- Joins a piston rod's forked end to two rollers that swing a gripper's fingers.
- Datum: middle of the fork. Its slot is 5.1 mm wide; the outer bearing faces are 4 mm either side, with 2.5 mm holes through both cheeks.
- One bearing face lies in a round spot face 4 mm across, the other on an open flat 5 mm wide.
- Rollers: bore 2.6 mm, 2.4 mm long, centred 1.25 mm either side of the middle.
- 41 N on each roller from air; about 210 N each in shocks.
- It must stay in place at 180 cycles a minute, yet come out at the bench.
- Nothing may reach more than 8 mm from the middle.
- Greased; 4,000 a year.

Rollers turn on this pin, so its surface must be hard while its core stays tough under shocks. It is turned in 16MnCr5, case-hardened, ground to 2.47 mm and blackened.

Bending governs. A 210 N shock acts about 2.0 mm from the middle of a cheek: 425 N mm on a section modulus of 1.48 mm³ gives 290 MPa. In steady work it is about 56 MPa.

A head 3.7 mm across and 0.8 mm thick fits the 4 mm spot face. The other end has a 1.9 mm groove for an E-clip, which lies on the flat and pulls off for repair. The groove starts 8.2 mm from the head, leaving 0.2 mm of float over the fork's 8 mm.

The tail ends 5.75 mm from the middle, within the 8 mm allowed, and has a 0.3 mm chamfer to find the rollers.

CAD program (CadQuery, mm):

```python
"""Centre pin. The underside of its head is z = 0."""

import cadquery as cq

LEAD = 0.3  # chamfer wherever one piece is put into another
PLAY = 0.03  # of a ground running fit
ROLLER_EDGE = 0.15
PIN_D, PIN_TAIL, PIN_FLOAT = 2.5, 1, 0.2
PIN_HEAD_D = 3.7
PIN_HEAD_T = 0.8
E_GROOVE_D = 1.9
E_GROOVE_W = 0.55
CLIP_FLAT = 4
E_GROOVE_AT = 2 * CLIP_FLAT + PIN_FLOAT
PIN_L = E_GROOVE_AT + E_GROOVE_W + PIN_TAIL

d = PIN_D - PLAY
pin = (
    cq.Workplane("XY")
    .circle(PIN_HEAD_D / 2)
    .extrude(-PIN_HEAD_T)
    .union(cq.Workplane("XY").circle(d / 2).extrude(PIN_L))
)
pin = pin.faces(">Z").edges().chamfer(LEAD)
pin = pin.faces("<Z").edges().chamfer(ROLLER_EDGE)
groove = (
    cq.Workplane("XY")
    .workplane(offset=E_GROOVE_AT)
    .circle(d)
    .circle(E_GROOVE_D / 2)
    .extrude(E_GROOVE_W)
)

result = pin.cut(groove)
```
